A 120 g toy quadcopter stands on two of these, one each side, and beginners land it hard. Measured from the craft's middle at floor level, the belly offers two round sockets, 5.8 mm across at the mouth and 3.4 mm deep, at x = 22.6 and y = ±30 mm, opening downward at z = 36.2. Beside them, at y = ±25.2 and on the same level, are pilot holes for 1.4 mm screws driven from below. A camera and its fixings fill the middle out to x = 12.5 and down to z = 15.6. The part must keep the camera off the floor and the craft from tipping, and carry the full 1.2 N alone when one side lands first. That makes 200,000 a year.

To keep the craft from tipping, the runner stands outboard of the sockets, at x = 39, so the pair has a 78 mm track. It is 76 mm long and 3.8 mm thick, with fine grooves across it.

Two curved legs join it to the belly. If one side takes the whole weight, each leg sees 0.6 N at 16.4 mm, and its 4.6 x 3.6 mm root is stressed to 0.6 x 16.4 / 9.9 = 1 MPa. That leaves plenty for hard landings, and polypropylene bends and comes back where a stiffer plastic might crack.

A 5.6 mm peg on each leg takes the side loads in its socket, so the screw only keeps the leg from dropping out. The screw passes a 1.2 mm lug beside the peg. The pegs are chamfered to find their sockets and cored to avoid a thick lump. The piece is moulded lying on its side; one slide forms the pegs' cores and the lugs' holes.

The model, in build123d:

```python
"""Skid."""

import math
from functools import cache
from build123d import *

DRAFT = 1  # degrees, on bosses and ribs
LEAD_IN = 0.3  # chamfer on pilots, spigots and their seats
CLEAR = 1.6
LEG_Y, LEG_W, LEG_BEAD = 30, 3.6, (0.4, 1.3)
LEG_DEPTH = (4.6, 1.9)  # fore and aft, at the root and at the runner
LEG_TOP, LEG_PEG, LEG_PEG_H, LEG_CORE = 39.4, 5.6, 5.4, (2.6, 3.6)  # the peg and its cored hole
LUG_Y, LUG_Z, LUG_T = 25.2, 36.2, 1.2  # the lug that is screwed on from below
LEG = [(22.6, 35), (24.4, 29.4), (38.8, 13.9), (39, 1.9)]  # x, z
RUNNER_D, RUNNER_HALF, RUNNER_GROOVE, RUNNER_PITCH = 3.8, 38, 0.4, 2.8
SIDES = (1, -1)


def post(d, z0, z1, draft=DRAFT):
    """A round boss or core pin, d across at z1, that grows toward z0 by its draft."""
    height, plane = abs(z1 - z0), Plane((0, 0, z0), z_dir=(0, 0, z1 - z0))
    return Solid.make_cone(d / 2 + height * math.tan(math.radians(draft)), d / 2, height, plane) if draft else Solid.make_cylinder(d / 2, height, plane)


def peg(d, z0, z1, size=LEAD_IN, draft=0):
    """A round pilot with a lead-in at its end, z1."""
    with BuildPart() as pilot:
        add(post(d, z0, z1, draft))
        chamfer(pilot.faces().sort_by(Axis.Z)[-1 if z1 > z0 else 0].edges(), size)
    return pilot.part


@cache
def leg_line():
    with BuildLine() as line:
        FilletPolyline([(x, 0, z) for x, z in LEG], radius=9)
    return line.wire()


@cache
def make_skid():
    path, radius, (top, _), (x, z) = leg_line(), RUNNER_D / 2, LEG[0], LEG[-1]
    with BuildPart() as leg:
        for extra, width, corner in ((0, LEG_W, 0.6), (2 * LEG_BEAD[0], LEG_BEAD[1], 0.45)):  # the leg, then its bead
            for along, depth in enumerate(LEG_DEPTH):
                with BuildSketch(Plane(path @ along, x_dir=(0, 1, 0), z_dir=path % along)):
                    RectangleRounded(depth + extra, width, corner)
            sweep(path=path, multisection=True)
        with Locations((top, 0)):
            add(peg(LEG_PEG, LEG_TOP - LEG_PEG_H, LEG_TOP, 2 * LEAD_IN))
            add(post(LEG_CORE[0], LEG_TOP + 1, LEG_TOP - LEG_CORE[1], 0), mode=Mode.SUBTRACT)
    with BuildPart() as skid:
        with BuildSketch(Plane.XY.offset(z)):
            with Locations((x, 0)):
                SlotOverall(2 * RUNNER_HALF, RUNNER_D, rotation=90)
                Rectangle(RUNNER_D, 3 * RUNNER_HALF, align=(Align.MAX, Align.CENTER), mode=Mode.SUBTRACT)
            grooves = [k * RUNNER_PITCH for k in range(-12, 13) if abs(abs(k * RUNNER_PITCH) - LEG_Y) > 2.4]
            with Locations(*[(x + radius + 0.3, y) for y in grooves]):
                Circle(RUNNER_GROOVE + 0.3, mode=Mode.SUBTRACT)
        revolve(axis=Axis((x, 0, z), (0, 1, 0)))
        with Locations((0, LEG_Y), (0, -LEG_Y)):
            add(leg.part)
        with BuildSketch(Plane.XY.offset(LUG_Z)):
            with Locations(*[(top, way * (LUG_Y + LEG_Y - 2) / 2) for way in SIDES]):
                RectangleRounded(LEG_PEG - 0.8, LEG_Y - LUG_Y + 2, 0.8)
            with Locations((top, LUG_Y), (top, -LUG_Y)):
                Circle(CLEAR / 2, mode=Mode.SUBTRACT)
            with Locations((top, LEG_Y), (top, -LEG_Y)):
                Circle(LEG_PEG / 2 - 0.5, mode=Mode.SUBTRACT)
        extrude(amount=-LUG_T)
    return skid.part


result = make_skid()
```
